- Keeps dripping water out of the joint between a tower's lamp flange and the sheet skins of its base.
- Above: the flange's flat steel underside, z = 0, an octagon 206 mm across flats with 8 mm corner radii.
- Below: four skins that form an octagonal neck, 200 mm across flats at z = 0. From there their faces slope outward, 21.5° from upright.
- At the neck's eight corners the folded sheet leaves small open reliefs.
- The skins are slid in about 3 mm low and drawn up by M4 screws. They come off again for service, and the seal must stay behind.
- Wet disinfectant, stray UV-C, some warmth from the lamps.
- One per tower, 300 a year.

The open reliefs sit at the corners, exactly where butted strips would have their joints. I therefore cut one closed ring from self-adhesive, closed-cell silicone sponge. It sticks to the flange and stays there when a skin is taken off.

The ring fills the overhang, from 200 to 206 mm across flats, so it is only 3 mm wide and doesn't show beyond the flange.

It is 3 mm thick. At that depth the sloping skin has moved out by 3 × tan 21.5° = 1.2 mm, so the rising skins press into the ring's inner 1.2 mm and close the joint along the faces and at the four corners that are folded from one sheet. The outer part stays loose, and the screws have little to squeeze.

At the other four corners two skins meet. Their edges bend inward there, away from the ring, and leave an opening about 4 mm wide behind it. It faces down, under the flange, so drips pass it by, but a spray from below can get in.

A steel-rule die cuts inside and outside in one stroke. It costs little and keeps so narrow a ring even.

The model, in OpenSCAD:

```openscad
// Neck seal. Stuck under the flange's overhang, it covers the reliefs at the neck's corners from outside; the skins are drawn up into it. Drawn unsqueezed.

$fn = 96;

SIDES = 8;
STEP = 360 / SIDES;
NECK_AF = 200;
NECK_SEAL_T = 3;
FLANGE_AF = 206;
FLANGE_CORNER = 8;
NECK_CORNER = FLANGE_CORNER - (FLANGE_AF - NECK_AF) / 2;

module octagon(across_flats, corner) {
    offset(r = corner)
        rotate(STEP / 2)
            circle(r = (across_flats / 2 - corner) / cos(STEP / 2), $fn = SIDES);
}

module seal() {
    translate([0, 0, -NECK_SEAL_T])
        linear_extrude(NECK_SEAL_T)
            difference() {
                octagon(FLANGE_AF, FLANGE_CORNER);
                octagon(NECK_AF, NECK_CORNER);
            }
}

seal();
```
